- Holds down the flat foot of a guide bracket on an aluminium table, and lets the bracket be shifted across before tightening.
- The foot is 50 mm wide and 5 thick. Its outer end lies 11.7 mm inside the table's edge.
- Datum: the middle of the foot's width, at the table's edge. Two M4 threads in the table lie 13 mm in from the edge, at ±32 mm.
- The bracket is pulled up with 40 N, 53 mm inward of the foot's outer end.
- Bare hands and cloths pass over it daily, so nothing may stick up to catch them.
- Room: 90 mm along the edge, 35 inward, 15 high.
- Quantity: 240 a year.

A clamp over the foot leaves the foot without holes, so the bracket can slide to its place. This is a bridge of 80 × 26 × 10 mm, milled from 6061-T6.

Its channel is 50.2 mm wide and 4.6 high. Over a 5 mm foot the bridge's ends stand 0.4 mm off the table before tightening and about 0.1 mm after it, so the screws squeeze the foot and not the table.

The inner edge lies 26 mm in from the table's edge and covers 14.3 mm of the foot. The screw line falls only 1.3 mm inside the foot's end, so the grip depends on tight screws: 40 N × 53 mm / 1.3 mm = 1,630 N, or 815 N for each M4.

The foot's corners lie 7 mm from the screws. There the screws' full pull bends the 5.4 mm left above the channel, not just the 815 N that the grip needs. Tightened to 2 N m, an M4 pulls with about 2,500 N: 2,500 N × 7 mm / (26 × 5.4² / 6 mm³) = about 140 MPa, half of the 276 MPa at which 6061-T6 yields. This also bows the ends down by about 0.3 mm, so 2 N m shouldn't be exceeded. Countersunk heads leave the top flat. Square edges would still catch a cloth or scratch a hand, so the top edges and upright corners have a 0.5 mm chamfer.

The model, in FreeCAD:

```python
"""Bridge clamp. Its feet stay just off the table, so the screws squeeze the guide bracket's foot.

The origin is the middle of the underside: 13 mm in from the table's edge, and 0.4 above the table. x runs along the edge, z up.
"""

import FreeCAD as App
import Part
from FreeCAD import Vector

BRACKET_L = 50
BRACKET_T = 5
BRIDGE, BRIDGE_SCREW_X, BRIDGE_LIFT = (80, 26, 10), 32, 0.4
BRIDGE_CHAMFER = 0.5
CLEARANCE = {3: 3.4, 4: 4.5, 5: 5.5, 6: 6.6}
SUNK_HEAD = 2.24


def box_on_base(length, width, height):
    return Part.makeBox(length, width, height, Vector(-length / 2, -width / 2, 0))


def countersunk(places, m, depth):
    """Holes down from the places, each with a countersunk mouth."""
    d, mouth = CLEARANCE[m], SUNK_HEAD * m
    sink = (mouth - d) / 2
    tools = []
    for place in places:
        tools.append(Part.makeCylinder(d / 2, depth, place - Vector(0, 0, depth)))
        tools.append(Part.makeCone(d / 2, mouth / 2, sink, place - Vector(0, 0, sink)))
    return tools


bridge = box_on_base(*BRIDGE)
edges = [e for e in bridge.Edges if e.CenterOfMass.z > BRIDGE[2] / 4]
bridge = bridge.makeChamfer(BRIDGE_CHAMFER, edges)  # all but the underside's four, for hands and cloths
bridge = bridge.cut(box_on_base(BRACKET_L + 0.2, BRIDGE[1], BRACKET_T - BRIDGE_LIFT))
screws = [Vector(-BRIDGE_SCREW_X, 0, BRIDGE[2]), Vector(BRIDGE_SCREW_X, 0, BRIDGE[2])]
for tool in countersunk(screws, 4, BRIDGE[2]):
    bridge = bridge.cut(tool)

result = bridge.removeSplitter()
Part.show(result)
```
